Joins the turning face of a gimbal's roll motor to a horizontal 25 mm crossbar that carries the camera fork. From the roll axis, the motor has four M3 threads on a 32 mm circle, at 45 degrees to the crossbar, in a face 39 mm across. Two clamps on the crossbar, 6 mm wide, are centred 47.5 mm to each side, with M3 threads 16 mm above and below the bar's axis; their flat backs lie 15 mm from it. A hard landing twists the crossbar by 6 N m about its own length, and flexing here shakes the picture. Needed: 40 a year.

Stiffness in twist decides this plate, not strength. Each side passes 3 N m over the 25 mm between the motor's face and the clamp. In aluminium 40 mm wide and 3 mm thick that gives about half a degree at the hardest landing, and a third of it in steady flight. A 2 mm plate would give 1.6 degrees. Shear stress is only about 25 MPa, so 6061 is enough.

It is a flat blank, 106 x 40 mm, laser-cut with all its holes, then tumbled and left bare. The ends run 5.5 mm past the clamp screws. The motor's screw heads fit in the space between plate and crossbar, so they go in before the bar. A 14 mm hole lies over the motor's centre.

CAD program (OpenSCAD, mm):

```openscad
// Roll bracket.

$fn = 96;

M3_FREE = 3.2;
CLAMP_SCREWS = 32;
GM_PCD = 32;
GM_OPENING = 14;
BRACKET = [106, 40, 3];
BRACKET_CLAMPS = 95;
CORNER = 2;
eps = 0.01;

// The point r out along a direction, and so far to its left.
function polar(r, angle, across = 0) =
    [r * cos(angle) - across * sin(angle), r * sin(angle) + across * cos(angle)];

function bolt_circle(d, count = 4, start = 45) =
    [for (k = [0 : count - 1]) polar(d / 2, start + 360 * k / count)];

function either_side(apart) = [-apart / 2, apart / 2];

// The screws of clamps that stand at these stations along a tube.
function clamp_holes(stations, angle = 0) =
    [for (r = stations, side = either_side(CLAMP_SCREWS)) polar(r, angle, side)];

GM_SCREWS = bolt_circle(GM_PCD);

// Holes along Z, right through the bracket.
module drill(points, d = M3_FREE) {
    for (p = points)
        translate([p[0], p[1], -eps])
            cylinder(d = d, h = BRACKET[2] + 2 * eps);
}

difference() {
    linear_extrude(BRACKET[2])
        offset(r = CORNER)
            square([BRACKET[0] - 2 * CORNER, BRACKET[1] - 2 * CORNER], center = true);
    drill([[0, 0]], GM_OPENING);
    drill(concat(clamp_holes(either_side(BRACKET_CLAMPS)), GM_SCREWS));
}
```
